Pupils lean on this plate: it is the roof of a desktop robot's turning head, and must take 50 N in its middle or at the middle of its front edge. Distances are from the pan axis, x across and y to the rear. The side walls' inner faces are at x ±29; they are 3 mm thick, end in front at y −25, and have slots for 8 mm tabs at y −15 and 13 and an M3 × 12 screw from outside at y −1. The back wall's face is at y 23. A light-sensor board is held on top by two M3 screws at x ±10, y 7. When the head is mounted, an M2 screw with a 4 mm head goes straight down the pan axis on its driver. No glue is allowed, and 1,500 are needed each year.

For a flat plate that comes apart again I choose 3 mm birch plywood, cut by laser with its face grain running from side wall to side wall. It is 58 mm wide and 47.6 mm deep, 0.2 mm short of the back wall and of the side walls' front edges. Two tabs a side carry the hand's load into the walls. A T-slot between them holds the nut for the wall screw.

On the pan axis a 4.5 mm hole passes the M2 screw's head and the driver. Two 3.5 mm square holes take the sensor board's screws.

In the middle, 50 N on a 58 mm span gives 725 N·mm. The section through the driver hole is 43.1 mm wide, so the stress is 725 / 65 = 11 MPa, low for birch plywood along its face grain. Across the grain a three-ply sheet breaks at about that stress, so the drawing must show the grain's direction. The front edge is free, and less of the width helps there, so I would test that case.

CAD program (build123d, mm):

```python
"""Head roof. The origin is the middle of its underside, 1 mm in front of the pan axis; y points to the rear."""

from build123d import *

PLY = 3  # birch plywood
PLAY = 0.25  # the nut pocket is this much larger than its nut
RIM = 3  # walls stand this far past the plates that they hold
LEAD_IN = 0.5  # chamfer on each tab
TAB = 8  # tabs of plates and head back
T_LENGTH, T_WIDTH = 10.5, 3.2  # a T-slot's channel
T_NUT_AT = 4  # from a plate's edge to the face that its nut bears on
NUT_AF, NUT_H = 5.5, 2.4  # ISO 4032 M3
T_POCKET = (NUT_H + PLAY, NUT_AF + PLAY)
PANEL_GAP = 0.2  # at edges that no screw draws up
GRID, GRID_HOLE = 10, 3.5  # square holes that take M3
HEAD_W = 64
HEAD_D = 54
HEAD_FRONT = -25
HEAD_INNER = HEAD_W - 2 * PLY
HOOD_D = HEAD_D - RIM - PLY  # floor and roof end at the back wall
HOOD_Y = HEAD_FRONT + HOOD_D / 2
HEAD_TAB_PITCH = 28
DRIVER_HOLE = 4.5  # on the pan axis: the M2 screw goes down through it on a PH0 driver
MODULE_HOLES = [(-GRID, GRID), (GRID, GRID)]
LIGHT_Y = -3  # the roof module's middle


def tabs(places, width, rotation=0):
    """Tabs through a wall, each centred on that wall's inner face, with lead-in corners."""
    x, y = PLY, width / 2
    corners = [(x, y - LEAD_IN), (x - LEAD_IN, y), (LEAD_IN - x, y), (-x, y - LEAD_IN)]
    with places:
        Polygon(*corners, *[(-u, -v) for u, v in corners], align=None, rotation=rotation)


def t_slots(width):
    """A screw channel and a nut pocket in the middle of a plate's left and right edge."""
    with GridLocations(width - T_LENGTH, 0, 2, 1):
        Rectangle(T_LENGTH, T_WIDTH, mode=Mode.SUBTRACT)
    with GridLocations(width - 2 * T_NUT_AT - T_POCKET[0], 0, 2, 1):
        Rectangle(*T_POCKET, mode=Mode.SUBTRACT)


def holes(places, d):
    with places:
        Circle(d / 2, mode=Mode.SUBTRACT)


def hood_plate_outline():
    """The head's floor and roof: tabs and T-slots to the sides."""
    Rectangle(HEAD_INNER, HOOD_D - 2 * PANEL_GAP)
    tabs(GridLocations(HEAD_INNER, HEAD_TAB_PITCH, 2, 2), TAB)
    t_slots(HEAD_INNER)


with BuildPart() as roof:
    with BuildSketch():
        hood_plate_outline()
        with Locations((0, LIGHT_Y - HOOD_Y)), Locations(*MODULE_HOLES):
            Rectangle(GRID_HOLE, GRID_HOLE, mode=Mode.SUBTRACT)
        holes(Locations((0, -HOOD_Y)), DRIVER_HOLE)
    extrude(amount=PLY)

result = roof.part
```
